A lithium pouch cell must sit in a hard plastic case without rattling, and still be able to swell as it ages. We need the pads that hold it, two on each flat face, 800,000 a year in all.

The cell weighs 12.3 g and measures 9.5 x 20 x 35 mm; its long edges are rounded by 1.5 mm. Between each flat face and the case there is 0.8 mm. Taking the cell's centre as datum, the pads are centred at x ±6 mm and 0.5 mm toward the tail, with their length along the cell. The pack is used in a toy that crashes often. Pads go onto the cell by hand before it is laid in the case, and must not shift while that happens.

Foam is the obvious answer to a gap that has to be filled now and given up later. Each pad is 1.0 mm thick, so the 0.8 mm gap squeezes it by a fifth. That is enough to stop the cell from rattling, and the foam can still yield as the pouch grows.

I make the pads narrow strips, 4 mm wide and 28 mm long. Two of them leave 8 mm free along the middle of each face, where a pouch bulges most. They also stay on the flat, clear of the rounded edges, and stop short of the cell's ends.

Die cutting from sheet with adhesive on one side suits so plain a shape. The adhesive holds the pads on the cell while it is lowered into the case. The corners are rounded by 1 mm so that they do not peel when handled.

CAD program (OpenSCAD, mm):

```openscad
// Cell pad, drawn about its own middle and not the cell's: x across the cell, y along it, one flat face on z = 0.

$fn = 96;

FOAM_CORNER = 1.0;
PAD_W = 4.0;
PAD_L = 28.0;
PAD_T = 1.0;

module pad() {
    linear_extrude(PAD_T)
        offset(r = FOAM_CORNER)
            square([PAD_W - 2 * FOAM_CORNER, PAD_L - 2 * FOAM_CORNER], center = true);
}

pad();
```
